When a pool robot is lifted out, some 16 litres must run out of its tub through slots in the floor. While it works, the same slots must stay shut, since the pump would otherwise draw water past the filter. This part is the valve, on the underside.

Measured from the line through two fixing collars, which are 30 mm apart:
- three slots, each 40 mm long and 6 mm wide, parallel to that line, with their middles 15, 25 and 35 mm away from it and centred between the collars;
- the collars are 5.2 mm across and 0.8 mm high, each with a screw and a 9 mm washer.

Pressure: up to 5 kPa of suction from inside when working; up to 2 kPa of water pressing outward when draining. It must open by that alone. The pool floor is 18 mm below the slots. Chlorinated water, sun while drying. Needed: 24,000 a year.

A plain rubber sheet, held along one edge, does both jobs: suction lays it on the slots, and the water's weight bends it open. No hinge or spring is needed.

The material is EPDM, which stands chlorine and weather. At 1 mm it bridges a 6 mm slot with a bending stress of 0.75 × 0.005 × 6² = 0.14 MPa under full suction, yet it droops easily under 2 kPa over its whole free length.

The sheet measures 54 x 48 mm with corners of 5 mm. It laps the slots by 7 mm at their ends and by 4 mm beyond the farthest one. On the fixed side it runs 6 mm past the collars' centres, so the washers lie fully on rubber.

The two holes are 5.5 mm, to pass over the collars. These are 0.2 mm lower than the sheet is thick, so the washers squeeze it by a fifth and then stop, however hard the screw is turned. A steel-rule die cuts outline and holes in one stroke.

The part in OpenSCAD (millimetres):

```openscad
// Drain flap. The origin is the middle of the sheet's lower face, and the upper face lies on the slots.
// The line through the collars is at y = 18, and the slots lie from there towards -y.
// DRAIN_SCREW_Y is counted from the robot's middle, which is 1 mm from the sheet's.

$fn = 96;

DRAIN_SCREW_Y = 19;
DRAIN_SCREW_PITCH = 30;
DRAIN_FLAP_L = 54;
DRAIN_FLAP_W = 48;
FLAP_T = 1;
FLAP_HOLE = 5.5;

module drain_flap() {
    linear_extrude(FLAP_T)
        difference() {
            offset(r = 5) offset(delta = -5)
                square([DRAIN_FLAP_L, DRAIN_FLAP_W], center = true);
            for (x = [-1, 1] * DRAIN_SCREW_PITCH / 2)
                translate([x, DRAIN_SCREW_Y - 1])
                    circle(d = FLAP_HOLE);
        }
}

drain_flap();
```
